Part-way along each wing panel of our survey drone, 600 mm from the centreline, a rib keeps the two spars apart and holds the section's shape. The spar webs face each other at y = 471.3 and y = 558.7 (y aft, z above the chord plane).

Above and below, the rib meets foam sheets already bonded to the skins. The room between them is about 23 mm high at the front and 13 mm at the rear, following the wing's curve; leave 0.08 mm for adhesive on each. At 3 g the air load on this rib's share of the wing is some 17 N.

A servo cable, about 5 mm thick, runs outboard near y = 515, z = 3. Both wings use it, so 300 a year. Every gram counts.

With 17 N to carry, thickness is set by handling and by the glue line, not by strength. I use 2 mm plywood and cut it by laser. The profile is curved but the piece is flat, so one shape serves both wings.

The rib is 87 mm long and fits between the webs. Its upper and lower edges follow the foam sheets, so it supports them along their whole width and holds the spars at the right distance while the wing is bonded.

Three round holes of 15, 14 and 11 mm take out weight and get smaller as the section tapers aft. The middle one lies at y = 515, z = 5, and the servo cable passes through it, so no separate notch has to weaken an edge.

The model, in build123d:

```python
"""Middle rib."""

import math
from collections import namedtuple
from build123d import *

WING_WALL = 0.5
EDGE = 0.6  # half the thickness of a trailing edge
WING_ROOT, WING_TIP = 135, 1150  # root stubs and winglets are bonded on
ROOT_LEAD, TIP_LEAD, TRAIL = 364, 448, 632
WING_THICK = 0.125
WING_CAMBER = 0.025
RIB_PLY = 2
Spar = namedtuple("Spar", "chord flange sheet root")  # a channel; a negative flange points forward
MAIN_SPAR, REAR_SPAR = Spar(0.30, -12, 1.0, 140), Spar(0.68, 7, 0.6, 154)
MIDDLE_RIB = 600
Core = namedtuple("Core", "cell inner outer upper lower")  # rigid PVC foam, E 170 MPa, left out along the spars and at the root and boom, but not at this rib: from x to x, thicknesses
CORES = {"inner nose": Core(0, 147, 403, 2, 2), "inner box": Core(1, 157, 379, 3, 2), "inner aft": Core(2, 147, 403, 2, 2),
         "outer nose": Core(0, 423, 1137, 2, 2), "outer box": Core(1, 428, 1137, 3, 2), "outer aft": Core(2, 423, 762, 2, 2)}
CORE_INSET = WING_WALL + 0.06
X, Y, Z = Vector(1, 0, 0), Vector(0, 1, 0), Vector(0, 0, 1)
CUT = Mode.SUBTRACT
Foil = namedtuple("Foil", "x lead trail thick camber", defaults=(0,))


def mix(a, b, t):
    return a + (b - a) * t


def peg(at, along, d, length):
    return Solid.make_cylinder(d / 2, length, Plane(at, z_dir=along))


def bore(at, along, d, depth, lead_in=0.0):
    add(peg(at, along, d, depth), mode=CUT)
    if lead_in:
        add(Solid.make_cone(d / 2 + lead_in, d / 2, lead_in, Plane(at, z_dir=along)), mode=CUT)


def wing_at(x):
    t = (x - WING_ROOT) / (WING_TIP - WING_ROOT)
    return Foil(x, mix(ROOT_LEAD, TIP_LEAD, t), TRAIL, WING_THICK, WING_CAMBER)


def foil_point(foil, f, side, inset=0.0):
    """The point at the fraction f of a NACA four-digit section: upper side 1, lower -1, camber line 0."""
    chord = foil.trail - foil.lead

    def height(g):
        half = 5 * foil.thick * (0.2969 * math.sqrt(g) - 0.126 * g - 0.3516 * g ** 2 + 0.2843 * g ** 3 - 0.1036 * g ** 4)
        return chord * foil.camber * (1 - ((g - 0.4) / (0.4 if g < 0.4 else 0.6)) ** 2) + side * (chord * half + EDGE * g)
    inward = Vector(0, side * (height(f + 1e-6) - height(f)), -side * chord * 1e-6).normalized() if f and side else Y
    return Vector(foil.x, foil.lead + f * chord, height(f)) + inward * inset


def foil_side(foil, side, inset=0.0, front=0.0, back=1.0):
    return [foil_point(foil, mix(math.sqrt(front), math.sqrt(back), k / 14) ** 2, side, inset) for k in range(15)]


def curve(points):
    return Edge.make_spline(points, parameters=list(range(len(points))))


def between(upper, lower):
    return Wire([curve(upper), Edge.make_line(upper[-1], lower[-1]), curve(lower[::-1]), Edge.make_line(lower[0], upper[0])])


x = MIDDLE_RIB
holes = [(489, 5, 15), (515, 5, 14), (540, 4.5, 11)]

core = CORES["outer box"]
edges = [foil_side(wing_at(x + RIB_PLY), side, 0, MAIN_SPAR.chord, REAR_SPAR.chord) for side in (1, -1)]
upper, lower = ([p - Z * side * (CORE_INSET + foam + 0.08) for p in edge] for edge, side, foam in zip(edges, (1, -1), (core.upper, core.lower)))
with BuildPart() as rib:
    add(Solid.extrude(Face(between(upper, lower)), X * -RIB_PLY))
    for y, z, d in holes:
        bore((x, y, z), X, d, RIB_PLY)

result = rib.part
```
